A removable electronics tray of about 0.1 kg sits beside the fixed payload tray in a drone, and two of these supports, 120 a year, hold it up level with that tray. Measured sideways from the aircraft's centre plane, the fixed wooden tray ends at 48 mm and, where the supports go, has openings out to 18 mm (its strap slots, farther out, lie clear of them), while the removable one starts at 50 mm; both undersides are at the same height, and the space below is free but for an M3 nut under the removable tray, 6.4 mm across its corners, 57 mm from the centre plane and 14 mm along the aircraft from one of the two screws. An M4 screw comes down through a 6.2 mm hole in the removable tray at 60 mm, gets undone at every service, and must hold through 3 g in dry air.

Both trays have their undersides level, so a plain flat strip can be glued under one and reach out below the other. It runs from 22 to 70 mm: 26 mm of lap under the fixed tray, clear of its openings, and 20 mm under the removable one. At 20 mm wide the bond is 520 mm², and the strip passes the nut with 0.8 mm to spare, so it can't be made wider on that side. Even if one support took the whole tray at 3 g, that is only 3 N.

The screw decides the thickness. Threads cut in wood wear out with repeated service, so the strip takes a flanged M4 screw-in insert from below, in a 6.4 mm pilot hole. Plywood 6 mm thick gives the insert's coarse outer thread enough depth, and its crossed plies resist splitting. The hole has 6.8 mm of wood at both sides and at the end. The shape is a rectangle with one hole, cut by laser.

The model, in build123d:

```python
"""Tray ledge. Glued under the fixed tray's edge; y is measured from the aircraft's centre plane."""

from build123d import *

THICK_PLY = 6
SLOT_PLAY = 0.2  # tabs, notches and tubes in laser-cut wood
LEDGE_W = 20
LEDGE_YS = (22, 70)
TRAY_SCREW_Y = 60
INSERT_PILOT = 6.4


def drill(holes, play=SLOT_PLAY):
    """Takes holes (x, y, diameter) out of the open sketch."""
    for x, y, d in holes:
        with Locations((x, y)):
            Circle((d + play) / 2, mode=Mode.SUBTRACT)


def patch(xs, ys):
    """Adds a rectangle between two x and two y to the open sketch."""
    with Locations((sum(xs) / 2, sum(ys) / 2)):
        Rectangle(xs[1] - xs[0], ys[1] - ys[0])


with BuildPart() as ledge:
    with BuildSketch():
        patch((-LEDGE_W / 2, LEDGE_W / 2), LEDGE_YS)
        drill([(0, TRAY_SCREW_Y, INSERT_PILOT)], 0)
    extrude(amount=THICK_PLY)

result = ledge.part
```
